Needed: the rear housing of a servo motor, 10,000 a year. Distances run rearward from its joint with the stator; cross positions (side, up) are from the axis.

- Stator: 155 mm square, register 142 mm across and 2 mm deep. End turns reach 62 mm radius and 22 mm back, with leads behind them.
- Eight M5 tie screws at (±28.5, ±70.5) and (±70.5, ±28.5) end at 24 mm, 6 kN each. Sleeves of 7 mm round those at (28.5, 70.5) and (-28.5, -70.5) enter 8 mm.
- Bearing 25 x 52 x 15 mm from 12 mm, free to slide, not to turn; 0.3 kN radial. A 100 N wave washer lies behind it.
- Resolver body 52.4 mm across, from 38.5 to 53.5 mm, with a 47 mm nose in front of it from 33 mm; three M3 clamp screws on a 62 mm circle.
- Cover at 56.5 mm: 82 mm bore, 1.5 mm O-ring, four M4 on a 96 mm circle.
- Two connectors 77 mm up, at (side 12, back 22) and (-29, 42): four M3 each, 22.6 mm square.
- Signal leads apart from power leads; two of them come from a temperature sensor in the end turns. One M4 earth screw.
- IP64.

Seats face both ways along the axis and two connectors sit on top. Die casting in A380 forms all of it, with a slide for the two lead ways from above. The joint, bores and cover face are turned, and the connector deck is milled flat.

Each tie screw's hole is plain for 12 mm and then threaded for 13.5 mm. The sleeves thus have room in front of the thread, and 12 mm of screw still engages the aluminium.

The bearing's seat is 52.02 mm, so the bearing can slide. A groove in it holds a 1.5 mm O-ring squeezed by 12%, which resists turning. The resolver's bore opens to the rear, with a ledge at 34 mm radius under the clamp's ears. The O-ring for the cover lies in a step at the mouth of the 82 mm bore.

A cast duct leads from the resolver's room to the signal connector, and a wall parts it from the end turns. A 5 mm hole in that wall lets the temperature sensor's leads in. The sides draw in by 5 mm toward the back.

The model, in CadQuery:

```python
"""Rear shield.

The joint with the stator is z = 0 and rearward is -z; x is to the side and y up, both from the axis.
Names that end in _X, and the first figures of POWER_AT and SIGNAL_AT, count along the axis from the motor's flange face, which puts the joint at -188.
"""

import math
import cadquery as cq

REAR_X = -188  # stator stack to rear shield
HALF = 77.5  # half the frame
NOTCH = 51  # axis to the walls of the corner reliefs
NOTCH_R = 12
EDGE_R = 2.5
TIE_A, TIE_B = 28.5, 70.5  # eight tie screws, two on each side
TIE_D = 5
TIE_HOLE = 5.5
TIE_BOSS_R = 5
TIE_CLEAR, TIE_THREAD = 12, 13.5  # in the rear shield: plain hole, then thread
DOWEL_D = 7
DOWEL_HOLE = 8.5
DOWEL_CHAMFER = 0.3
WALL = 3.2
STOCK = 0.6  # left on faces that are machined
LEAD_IN = 0.5  # chamfer on bores, spigots and seats
CORE_R, ROOT_R = 2, 0.8  # corners of the cores, and roots of walls and ribs
RIB = 3
LUG_W, LUG_T = 12, 3.2  # four centring lugs on the diagonals
FRONT_REGISTER = 136
STACK_REGISTER, STACK_LUG = 142, 1.8  # castings in the end laminations
STACK_PAD_R = 68.2
REGISTER_PLAY = {FRONT_REGISTER: 0.05, STACK_REGISTER: 0.12}  # on the diameter; this part uses only the stack's
FLANGE_CORNERS = 195
BODY_STEP = 0.3  # added to WALL at the sides and the floor
REAR_L = 42
REAR_TAPER = ((0, 0), (21, 1.5), (REAR_L, 5))  # distance from the joint, and how far the sides have drawn in
REAR_EDGE_R = 2
DECK_HALF, DECK_H = 43.5, 77  # the deck that carries the connectors
TURRET_L = 56.5  # joint to the face for the cover
TURRET_D, TURRET_BORE = 90, 82
REAR_HUB_D, REAR_HUB_BACK = 61, 10
WEB_D, WEB_T = 43, 2.5  # wall between bearing and resolver
WAY_D = 21  # lead ways under the connectors
DUCT_W, DUCT_FLOOR, DUCT_FRONT = 24, 25, 29  # duct from the resolver to the signal connector
SENSOR_WAY, SENSOR_WAY_D, SENSOR_WAY_L = (-29, 45), 5, 10  # hole into that duct
EARTH_AT, EARTH_BACK, EARTH_THREAD = (12, 39), 30, 8
COVER_PCD, COVER_EAR_R, COVER_THREAD = 96, 4.3, 9.5
CORD_ROOM = 1.2
CORD_GROOVE = 2.1
REAR_BEARING, REAR_BEARING_X = (25, 52, 15, 33.6, 45), -200
REAR_SEAT_R = (REAR_BEARING[1] + 0.02) / 2
CREEP_GROOVE = 2.15
CREEP_DEPTH = 1.31
CREEP_X = -205
WAVE_H = 2.4
WAVE_X = REAR_BEARING_X - REAR_BEARING[2] - WAVE_H
WAVE_SHIM = (42, 52, 0.5)  # keeps the wave washer off the aluminium
RESOLVER_X, RESOLVER_L = -221, 26
RESOLVER_D, RESOLVER_CAP_D, RESOLVER_CAP_L = 52.4, 47, 5.5
CLAMP_X = RESOLVER_X - RESOLVER_L + RESOLVER_CAP_L
CLAMP_PCD = 62
CLAMP_THREAD = 7.5
CLAMP_LEDGE_R, CLAMP_RELIEF = 34, 0.5  # the ears' tips rest on a ledge; inside it the resolver stands above the hub, so that the ring squeezes it
CLAMP_ANGLES = (75, 195, 315)
POWER_AT = (-210, 12)
SIGNAL_AT = (-230, -29)
FOOT_W = 28
FOOT_PITCH = 22.6
FOOT_THREAD = 6


def polar(radius, angle):
    return radius * math.cos(math.radians(angle)), radius * math.sin(math.radians(angle))


def quartered(x, y):
    return [(x, y), (-y, x), (-x, -y), (y, -x)]


def slope(angle):
    return math.tan(math.radians(angle))


TIES = quartered(TIE_A, TIE_B) + quartered(TIE_B, TIE_A)
DOWELS = [(TIE_A, TIE_B), (-TIE_A, -TIE_B)]
COVER_SCREWS = quartered(COVER_PCD / 2, 0)
CLAMP_SCREWS = [polar(CLAMP_PCD / 2, a) for a in CLAMP_ANGLES]
FOOT_SCREWS = quartered(FOOT_PITCH / 2, FOOT_PITCH / 2)
DECK_SEATS = [(y, x - REAR_X) for x, y in (POWER_AT, SIGNAL_AT)]  # x and z in the rear shield
TAP_DRILL = {3: 2.5, 4: 3.3, 5: 4.2, 8: 6.8}
PITCH = {3: 0.5, 4: 0.7, 5: 0.8, 8: 1.25}


def drilled_depth(d, thread):
    """Depth of a tap drill's hole at full diameter: two pitches past the thread."""
    return thread + 2 * PITCH[d]


def upright(points, z):
    """Locations at points (x, y) on the plane z."""
    return [cq.Location((x, y, z)) for x, y in points]


def inverted(points, z):
    """Locations at points (x, y) on the plane z, for tools that enter from the rear."""
    return [cq.Location((x, y, z), (1, 0, 0), 180) for x, y in points]


def turned(angles):
    """Locations turned about the axis."""
    return [cq.Location((0, 0, 0), (0, 0, 1), a) for a in angles]


def placed(tool, locations):
    """Copies of a solid at several locations."""
    return cq.Workplane().newObject([tool.val().moved(loc) for loc in locations])


def lathed(points):
    """The solid of revolution about z of a closed profile of (radius, z)."""
    return cq.Workplane("XZ").polyline(points).close().revolve(360, (0, 0, 0), (0, 1, 0))


def drafted_pin(radius, amount, angle):
    """A round boss or pin from z = 0 on, with its side drawn in by the angle."""
    return lathed([(0, 0), (radius, 0), (radius - abs(amount) * slope(angle), amount), (0, amount)])


def drafted(section, amount, angle):
    """The solid from z = 0 on with its sides drawn in by the angle; section(drawn) gives the outlines where they have drawn in that far."""
    feet = section(0)
    heads = [w.moved(cq.Location((0, 0, amount))) for w in section(abs(amount) * slope(angle))]
    return cq.Workplane().newObject([cq.Solid.makeLoft([foot, head], True) for foot, head in zip(feet, heads)])


def tapped_hole(d, thread):
    """A blind tapped hole from z = 0 down: thread at its major diameter, tap drill and its point."""
    core, depth = TAP_DRILL[d] / 2, drilled_depth(d, thread)
    return lathed([(0, 0), (d / 2, 0), (d / 2, -thread), (core, -thread), (core, -depth), (0, -depth - core * slope(31))])


def cored_lead(d, thread):
    """The die's pin that leads the tap drill, from z = 0 down."""
    return drafted_pin(TAP_DRILL[d] / 2 - 0.15, -min(thread, 3 * TAP_DRILL[d]), 2)


def dowel_hole(depth=DOWEL_HOLE):
    """The drilled seat of a spring sleeve, from z = 0 down."""
    return lathed([(0, 0), (DOWEL_D / 2 + DOWEL_CHAMFER, 0), (DOWEL_D / 2, -DOWEL_CHAMFER), (DOWEL_D / 2, -depth), (0, -depth)])


def corners(face):
    """The vertices at which an outline has a kink."""
    ends, found = [(e.positionAt(t), e.tangentAt(t)) for e in face.Edges() for t in (0, 1)], []
    for vertex in face.Vertices():
        point = vertex.Center()
        ways = [way for end, way in ends if (end - point).Length < 1e-4]
        if ways[0].cross(ways[1]).Length > 0.02:
            found.append(vertex)
    return found


def outlines(plate, radius):
    """The outlines of a plate's top, with the corners rounded."""
    tops = sorted(plate.faces(">Z").vals(), key=lambda f: f.Center().x)
    return [top.fillet2D(radius, corners(top)).outerWire() for top in tops]


def edges_at(part, z, inner=0, outer=FLANGE_CORNERS):
    """The edges that lie in the plane z, between two radii."""

    def wanted(edge):
        start, middle, end = (edge.positionAt(t) for t in (0, 0.5, 1))
        return all(abs(p.z - z) < 0.01 for p in (start, middle, end)) and inner < math.hypot(middle.x, middle.y) < outer

    return part.edges().filter(wanted)


def rounded(width, height, radius):
    return cq.Sketch().rect(width, height).vertices().fillet(radius).reset()


def rounded_boss(width, height, radius, amount, angle):
    """A rectangular boss with round corners from z = 0 on, with its sides drawn in by the angle."""
    return drafted(lambda drawn: outlines(cq.Workplane().rect(width - 2 * drawn, height - 2 * drawn).extrude(-1), radius - drawn), amount, angle)


def frame_section(half, notch):
    """A plate under z = 0: the square with relieved corners; the reliefs' roots stay about the same centre."""
    pitch, size = 2 * HALF + 2 * NOTCH_R, 2 * (HALF + NOTCH_R - notch)
    reliefs = cq.Workplane().rarray(pitch, pitch, 2, 2).placeSketch(rounded(size, size, NOTCH_R + NOTCH - notch)).extrude(-1)
    return cq.Workplane().rect(2 * half, 2 * half).extrude(-1).cut(reliefs)


def core_section(drawn, pads):
    """The room inside a casting, less the tie screws' bosses, the pads under the centring lugs, and pads (x from, x to, lowest y) under the top wall."""
    wall, lug = WALL + BODY_STEP + drawn, LUG_W + 2 * drawn
    room = (
        frame_section(HALF - wall, NOTCH - wall)
        .cut(cq.Workplane().pushPoints(TIES).circle(TIE_BOSS_R + drawn).extrude(-1))
        .cut(cq.Workplane().polarArray(STACK_PAD_R + LUG_W / 2, 45, 360, 4).placeSketch(rounded(lug, lug, CORE_R + drawn)).extrude(-1))
    )
    for left, right, low in pads:
        pad = rounded(right - left + 2 * drawn, HALF - low + drawn, CORE_R + drawn)
        room = room.cut(cq.Workplane(origin=((left + right) / 2, (HALF + low - drawn) / 2, 0)).placeSketch(pad).extrude(-1))
    return outlines(room, CORE_R - drawn)


def lugs(register, z, height):
    """Four cast centring lugs on the plane z, with stock outside; height is signed."""
    lug = rounded_boss(LUG_T, LUG_W - 4, 1, height, 4).translate((register / 2 + STOCK - LUG_T / 2, 0, z))
    return placed(lug, turned((45, 135, 225, 315)))


def spigot_contour(register, height):
    """Lugs and joint face as (radius, height above the face)."""
    r = (register - REGISTER_PLAY[register]) / 2
    return [(r - LEAD_IN, height), (r, height - LEAD_IN), (r, 0), (FLANGE_CORNERS / 2, 0)]


def faced_off(register, height):
    """What the lathe takes off a joint face at z = 0 that has lugs toward +z."""
    contour = spigot_contour(register, height)
    return lathed([(0, height), *contour, (contour[-1][0], height + 2), (0, height + 2)])


REAR_FLOOR = -REAR_L + WALL + BODY_STEP
REAR_WAVE_Z = WAVE_X - WAVE_SHIM[2] - REAR_X
REAR_CLAMP_Z = CLAMP_X - REAR_X
REAR_RELIEF_Z = REAR_CLAMP_Z + CLAMP_RELIEF
REAR_RESOLVER_Z = RESOLVER_X - RESOLVER_CAP_L - REAR_X
RESOLVER_SEAT_R = RESOLVER_D / 2 + 0.02
PAD_LOW = DECK_H - FOOT_THREAD - 3.5  # pads under the connectors' screws


def on_deck(x, z, height=DECK_H):
    """A location whose z points up, out of the deck."""
    return cq.Location((x, height, z), (1, 0, 0), -90)


def lead_way_cores():
    """The two pins of the slide that core the lead ways."""
    pins = []
    for (x, z), floor in zip(DECK_SEATS, (DECK_H - 13, DUCT_FLOOR)):
        length = DECK_H + 2 - floor
        pins.append(drafted_pin(WAY_D / 2, -length, 1.3).val().moved(on_deck(x, z, DECK_H + 2)))
    return cq.Workplane().newObject(pins)


def tie_core():
    """The stepped pin for a tie screw: a plain hole, then the lead for the tap drill."""
    length = TIE_CLEAR + STOCK
    plain = lathed([(0, 0), (TIE_HOLE / 2, 0), (TIE_HOLE / 2 + 0.5, length), (0, length)])
    return plain.union(cored_lead(TIE_D, TIE_THREAD)).translate((0, 0, -TIE_CLEAR))


def rear_core():
    """The room for the rear end turns, drawn out to the front; it follows the sides where they draw in."""
    left, right = (DECK_SEATS[0][0] + side * FOOT_PITCH / 2 for side in (-1, 1))
    pads = [(left - 3, left + 3, PAD_LOW), (right - 3, TIE_A + TIE_BOSS_R + 0.2, TIE_B - TIE_BOSS_R - 0.2)]
    front, back = HALF - WALL + 0.7, HALF - REAR_TAPER[-1][1] - WALL + 0.2
    room = drafted(lambda drawn: core_section(drawn, pads), REAR_FLOOR - STOCK, 1.3).translate((0, 0, STOCK))
    sides = (
        cq.Workplane(origin=(0, 0, STOCK))
        .rect(2 * front, 2 * front)
        .workplane(offset=REAR_FLOOR - STOCK)
        .rect(2 * back, 2 * back)
        .loft(ruled=True)
    )
    return room.intersect(sides.union(cq.Workplane().box(2 * TIE_A, HALF, 2 * REAR_L, centered=(True, False, True))))


def turret_section(drawn):
    """The resolver's turret with the ears for the cover's screws."""
    ear = 2 * (COVER_EAR_R + 0.4 - drawn)
    ears = cq.Workplane().polarArray(COVER_PCD / 2 - 5, 0, 360, 4).slot2D(10 + ear, ear).extrude(-1)
    return outlines(cq.Workplane().circle(TURRET_D / 2 + 0.4 - drawn).extrude(-1).union(ears), 2 + drawn)


def pocket_section(drawn):
    """The three pockets round the hub, between the bosses for the clamp's screws."""
    bosses = cq.Workplane().polarArray(CLAMP_PCD / 2 + 4, CLAMP_ANGLES[0], 360, 3).rect(16, 6 + 2 * drawn).extrude(-1)
    ring = cq.Workplane().circle(TURRET_BORE / 2 - 0.8 - drawn).circle(REAR_HUB_D / 2 + drawn).extrude(-1)
    return outlines(ring.cut(bosses), 2 - drawn)


def rear_shield_casting():
    floor, signal_x = REAR_FLOOR, DECK_SEATS[1][0]
    deck_side, deck_top = DECK_HALF + 1, DECK_H + 1.3

    frame = []
    for back, drawn in REAR_TAPER:
        outline = outlines(frame_section(HALF - drawn, NOTCH - drawn / 5), EDGE_R + drawn / 5)[0]
        frame.append(outline.moved(cq.Location((0, 0, STOCK - back * (REAR_L + STOCK) / REAR_L))))
    shield = cq.Workplane(obj=cq.Solid.makeLoft(frame)).faces("<Z").edges().fillet(REAR_EDGE_R)

    # deck, the signal connector's pedestal and the resolver's turret
    deck = cq.Workplane(origin=(0, deck_top - 12, STOCK)).rect(2 * deck_side, 24).extrude(-REAR_L - STOCK, taper=1)
    pedestal_h = deck_top - DUCT_FLOOR + 3
    pedestal = (
        cq.Workplane(origin=(signal_x, deck_top - pedestal_h / 2, STOCK))
        .rect(2 * (deck_side + signal_x), pedestal_h)
        .extrude(-TURRET_L - 2 * STOCK, taper=1)
    )
    turret = drafted(turret_section, -TURRET_L - STOCK - floor, 1.5).translate((0, 0, floor))
    shield = shield.union(deck).union(pedestal).union(turret)

    # the room for the end turns
    shield = shield.cut(rear_core()).union(lugs(STACK_REGISTER, STOCK, STACK_LUG))

    # bearing hub, ribs, earth boss and duct
    hub = drafted_pin(REAR_HUB_D / 2 + 1, -REAR_HUB_BACK + STOCK - floor, 2).translate((0, 0, floor))
    rib = cq.Workplane(origin=(REAR_HUB_D / 2 - 2 + 43.5 / 2, 0, floor)).rect(43.5, RIB + 0.6).extrude(8, taper=3.5)
    earth = drafted_pin(5, -EARTH_BACK + STOCK - floor, 3).translate((*EARTH_AT, floor))
    duct_h = DECK_H - DUCT_FLOOR - 3
    duct = rounded_boss(DUCT_W, duct_h, 3, -DUCT_FRONT - floor, 3).translate((signal_x, DUCT_FLOOR - 4 + duct_h / 2, floor))
    foot = rounded_boss(FOOT_W + 1, 8, 1.5, DECK_SEATS[1][1] + FOOT_PITCH / 2 + 3 - floor, 3).translate((signal_x, PAD_LOW - 0.6 + 4, floor))
    shield = shield.union(hub).union(placed(rib, turned((0, 45, 180, 225, 270, 315)))).union(earth).union(duct).union(foot)

    # the room round the resolver
    mouth = drafted_pin(TURRET_BORE / 2 - 0.3, TURRET_L + STOCK + REAR_CLAMP_Z - STOCK, 2.5).translate((0, 0, -TURRET_L - STOCK))
    pockets = drafted(pocket_section, -REAR_L - REAR_CLAMP_Z + STOCK, 3).translate((0, 0, REAR_CLAMP_Z - STOCK))
    shield = shield.cut(mouth).cut(pockets)

    # cored bores
    bore = lathed([(0, 0), (REAR_SEAT_R + 0.1, 0), (REAR_SEAT_R - 0.95, REAR_WAVE_Z + STOCK), (WEB_D / 2 + 0.2, REAR_WAVE_Z + STOCK), (WEB_D / 2, REAR_WAVE_Z - WEB_T),
                   (RESOLVER_CAP_D / 2 + 0.7, REAR_WAVE_Z - WEB_T), (RESOLVER_CAP_D / 2 + 1, REAR_RESOLVER_Z - STOCK), (RESOLVER_SEAT_R - 0.9, REAR_RESOLVER_Z - STOCK),
                   (RESOLVER_SEAT_R - 0.2, -TURRET_L), (0, -TURRET_L)])
    corner_l = REAR_L - TIE_CLEAR - TIE_THREAD - 5
    corner = lathed([(0, 0), (3, 0), (2.4, corner_l), (0, corner_l)]).translate((TIE_A + 1, TIE_B + 0.5, -REAR_L))
    shield = (
        shield.cut(bore)
        .cut(lead_way_cores())
        .cut(placed(tie_core(), upright(TIES, 0)))
        .cut(placed(cored_lead(4, COVER_THREAD), inverted(COVER_SCREWS, -TURRET_L - STOCK) + upright([EARTH_AT], -EARTH_BACK + STOCK)))
        .cut(corner)  # cores out the deck's heavy corner
    )
    shield = edges_at(shield, floor).fillet(ROOT_R)
    return edges_at(shield, -REAR_L, TURRET_BORE / 2 + 1, COVER_PCD / 2 + 8).fillet(ROOT_R)


REAR_SEAT = [(REAR_SEAT_R + LEAD_IN, -REAR_HUB_BACK), (REAR_SEAT_R, -REAR_HUB_BACK - LEAD_IN), (REAR_SEAT_R, REAR_WAVE_Z), (WEB_D / 2 - 1, REAR_WAVE_Z)]
COVER_SEAT = [(TURRET_BORE / 2 + CORD_GROOVE, -TURRET_L), (TURRET_BORE / 2 + CORD_GROOVE, -TURRET_L + CORD_ROOM), (TURRET_BORE / 2 + 0.3, -TURRET_L + CORD_ROOM),
              (TURRET_BORE / 2, -TURRET_L + CORD_ROOM + 0.3), (TURRET_BORE / 2, REAR_CLAMP_Z)]
CLAMP_LEDGE = [(CLAMP_LEDGE_R, REAR_CLAMP_Z), (CLAMP_LEDGE_R, REAR_RELIEF_Z)]
RESOLVER_SEAT = [(RESOLVER_SEAT_R + LEAD_IN, REAR_RELIEF_Z), (RESOLVER_SEAT_R, REAR_RELIEF_Z + LEAD_IN), (RESOLVER_SEAT_R, REAR_RESOLVER_Z),
                 (RESOLVER_CAP_D / 2, REAR_RESOLVER_Z)]
EARTH_SPOT_D = 12

shield = (
    rear_shield_casting()
    .cut(faced_off(STACK_REGISTER, STACK_LUG))
    .cut(lathed([(0, 0), (REAR_HUB_D / 2 + 2, 0), (REAR_HUB_D / 2 + 2, -REAR_HUB_BACK), *REAR_SEAT, (0, REAR_WAVE_Z)]))
    .cut(lathed([(0, -TURRET_L - 2), (FLANGE_CORNERS / 2, -TURRET_L - 2), (FLANGE_CORNERS / 2, -TURRET_L), *COVER_SEAT, *CLAMP_LEDGE, *RESOLVER_SEAT,
                 (0, REAR_RESOLVER_Z)]))
    .cut(cq.Workplane(origin=(0, 0, CREEP_X - REAR_X)).cylinder(CREEP_GROOVE, REAR_SEAT_R + CREEP_DEPTH))
    .cut(cq.Workplane(origin=(0, DECK_H, 0)).box(2 * HALF, 5, 3 * TURRET_L, centered=(True, False, True)))
    .cut(placed(tapped_hole(TIE_D, TIE_THREAD), upright(TIES, -TIE_CLEAR)))
    .cut(placed(dowel_hole(), upright(DOWELS, 0)))
    .cut(cq.Workplane(origin=(*EARTH_AT, -EARTH_BACK)).circle(EARTH_SPOT_D / 2).extrude(2))
    .cut(placed(tapped_hole(4, EARTH_THREAD), upright([EARTH_AT], -EARTH_BACK)))
    .cut(cq.Workplane(origin=(*SENSOR_WAY, -DUCT_FRONT)).circle(SENSOR_WAY_D / 2).extrude(-SENSOR_WAY_L))
    .cut(placed(tapped_hole(4, COVER_THREAD), inverted(COVER_SCREWS, -TURRET_L)))
    .cut(placed(tapped_hole(3, CLAMP_THREAD), inverted(CLAMP_SCREWS, REAR_RELIEF_Z)))
    .cut(placed(tapped_hole(3, FOOT_THREAD), [on_deck(x + u, z + v) for x, z in DECK_SEATS for u, v in FOOT_SCREWS]))
)

result = shield
```
